- Anvil of a robot's elbow stop. It carries two crush cups, one for each direction, which a pin on the other link strikes.
- Datum: centre of its foot on an aluminium housing. The machined land there is 29 mm long in the direction of the blow and 66 mm across it, with at least 40 mm of solid metal under it.
- The cups are 20 mm across and point opposite ways along the pin's path, 18 mm above the land. Their seats must stand 15 mm apart to set the stop angle.
- Each cup has an M6 stud, 7 mm long, and is renewed after a crash.
- Force: 24 kN along the path, from either side.
- The other link passes 37 mm above the land.
- Screws into the housing may be tightened only as class 8.8.
- Dusty depot; 1,500 a year.

The blow tries to tip the block: 24 kN × 18 mm = 432 N m. A plain 15 mm block between the cups would pivot 7.5 mm from its screws and need 58 kN of clamping. Two M10 screws of class 8.8 give hardly that. I make the foot 25 mm long in the direction of the blow, which cuts the need to 35 kN. Round recesses, 26 mm across and 5 mm deep, bring the cups' seats back to 15 mm apart.

The block is sawn from quenched and tempered 42CrMo4 flat bar, 25 × 60 × 35 mm, and then only drilled, counterbored, reamed and tapped. One M6 thread through the web serves both studs. The screws sit 19 mm either side, beside the recesses, with their heads sunk. A 12 mm dowel under the middle takes the shear. The height of 35 clears the passing link by 2 mm.

The model, in build123d:

```python
"""Stop block."""

from typing import NamedTuple
from build123d import *

X, Y, Z = Vector(1, 0, 0), Vector(0, 1, 0), Vector(0, 0, 1)


class Holes(NamedTuple):
    """Like holes. at: their mouths; out: the way out of the metal; sink: (diameter, height) cleared above each mouth."""
    at: list
    out: Vector
    d: float
    depth: float
    kind: str = "clear"  # clear, tapped, tapped through, reamed, reamed through
    sink: tuple = ()
    fine: float = 0  # pitch, where it is not the coarse one

    @property
    def pitch(self):
        return self.fine or PITCH.get(self.d, 0)


class Seat(NamedTuple):
    """A stepped bore with a lead-in: (diameter, depth) from the mouth inward, and a circlip groove (diameter, depth, width)."""
    at: tuple
    out: Vector
    steps: list
    groove: tuple = ()
    sealed: bool = False  # an O-ring lies in a recess at the mouth


class Facing(NamedTuple):
    """A machined face: a circle (d,) or a rectangle (w, h) about at, cleared for height above it, round a boss of diameter keep."""
    at: tuple
    out: Vector
    size: tuple
    height: float
    keep: float = 0
    corner: float = 10  # radius that the cutter leaves


class Slot(NamedTuple):
    """A milled slot with round ends about a and b on its floor."""
    a: tuple
    b: tuple
    out: Vector
    width: float
    height: float


class Buffer(NamedTuple):
    d: float
    length: float
    stud: int
    reach: float
    wall: float = 0  # of a crush cup
    cap: tuple = ()  # diameter and thickness of its steel cap


def facing(out, at=(0, 0, 0)):
    """The plane through at that looks along out."""
    return Plane(at, Y if abs(out.X) > 0.01 else X, out)


CLEAR = {3: 3.4, 4: 4.5, 5: 5.5, 6: 6.6, 8: 9, 10: 11, 12: 13.5, 16: 17.5, 20: 22}
PITCH = {3: 0.5, 4: 0.7, 5: 0.8, 6: 1, 8: 1.25, 10: 1.5, 12: 1.75, 16: 2, 20: 2.5}
LEAD = 0.5
GLAND_W = 2.6
GLAND_H = 1.5
BUFFER3 = Buffer(20, 26.5, 6, 7, 2, (24, 5))
BLOCK3 = (25, 60, 35)
BLOCK3_BOLTS = Holes([(0, y, 24) for y in (-19, 19)], Z, CLEAR[10], 24, sink=(17, 11))
BLOCK3_DOWELS = Holes([(0, 0, 0)], -Z, 12, 9, "reamed")
BLOCK3_WEB = 15  # between the recesses in which the cups stand
BLOCK3_STUDS = Holes([(BLOCK3_WEB / 2, 0, 18)], X, BUFFER3.stud, BLOCK3_WEB, "tapped through")
BLOCK3_RECESSES = [Facing((side * BLOCK3_WEB / 2, *BLOCK3_STUDS.at[0][1:]), X * side, (BUFFER3.d + 6,), (BLOCK3[0] - BLOCK3_WEB) / 2) for side in (1, -1)]
CUT = Mode.SUBTRACT
UP = (Align.CENTER, Align.CENTER, Align.MIN)


def outline(points, on=Plane.XY):
    """A closed sketch through corners (x, y) or (x, y, radius)."""
    with BuildSketch(on, mode=Mode.PRIVATE) as sketch:
        Polygon(*[p[:2] for p in points], align=None)
        for x, y, radius in (p for p in points if len(p) == 3):
            fillet(sketch.vertices().sort_by_distance((x, y, 0))[0], radius)
    return sketch.sketch


def panel(width, height, radius, on=Plane.XY):
    with BuildSketch(on, mode=Mode.PRIVATE) as sketch:
        RectangleRounded(width, height, radius)
    return sketch.sketch


def turn(points, on=Plane.XY, mode=Mode.ADD):
    """Revolves the section (radius, height) about the plane's normal."""
    revolve(outline(points, Plane(on.origin, on.x_dir, -on.y_dir)), Axis(on.origin, on.z_dir), mode=mode)


def sleeve(d, bore, z0, z1, on=Plane.XY, mode=Mode.ADD):
    turn([(bore / 2, z0), (d / 2, z0), (d / 2, z1), (bore / 2, z1)], on, mode)


def tap_drill(holes):
    """Diameter and depth of the drilled hole under a thread."""
    return round(holes.d - holes.pitch, 2), holes.depth + (2 * holes.pitch if holes.kind == "tapped" else 0)


def machine(*features):
    """Cuts faces, seats and holes into the part that is being built."""
    for f in features:
        if isinstance(f, Facing) and len(f.size) == 2:
            extrude(panel(*f.size, f.corner, facing(f.out, f.at)), f.height, mode=CUT)
        elif isinstance(f, Facing):
            sleeve(f.size[0], f.keep, 0, f.height, facing(f.out, f.at), CUT)
        elif isinstance(f, Slot):
            a, b = Vector(f.a), Vector(f.b)
            with BuildSketch(Plane((a + b) / 2, b - a, f.out), mode=Mode.PRIVATE) as slot:
                SlotCenterToCenter((b - a).length, f.width)
            extrude(slot.sketch, f.height, mode=CUT)
        elif isinstance(f, Seat):
            r, sunk = f.steps[0][0] / 2, GLAND_H * f.sealed
            tops = [sunk + LEAD, *(depth for _, depth in f.steps)]
            wall = [p for (d, depth), top in zip(f.steps, tops) for p in ((d / 2, -top), (d / 2, -depth))]
            recess = [(r + GLAND_W, 0), (r + GLAND_W, -sunk)] if f.sealed else []
            turn([(0, 0), *recess, (r + LEAD, -sunk), *wall, (0, -tops[-1])], facing(f.out, f.at), CUT)
            if f.groove:
                d, depth, width = f.groove
                sleeve(d, 0, -depth, width - depth, facing(f.out, f.at), CUT)
        else:
            wall = [(f.sink[0] / 2, f.sink[1]), (f.sink[0] / 2, 0)] if f.sink else []
            wall += [(f.d / 2, 0), (f.d / 2, -f.depth)]
            if f.kind in ("tapped", "reamed"):
                d, depth = tap_drill(f) if f.kind == "tapped" else (f.d - 0.2, f.depth + 1)
                wall += [(d / 2, -f.depth), (d / 2, -depth)]
            with BuildPart(mode=Mode.PRIVATE) as hole:
                turn([(0, wall[0][1]), *wall, (0, wall[-1][1])])
            with Locations(*[facing(f.out, p).location for p in f.at]):
                add(hole.part, mode=CUT)


with BuildPart() as stop:
    Box(*BLOCK3, align=UP)
    machine(BLOCK3_BOLTS, BLOCK3_DOWELS, *BLOCK3_RECESSES, BLOCK3_STUDS)

result = stop.part
```
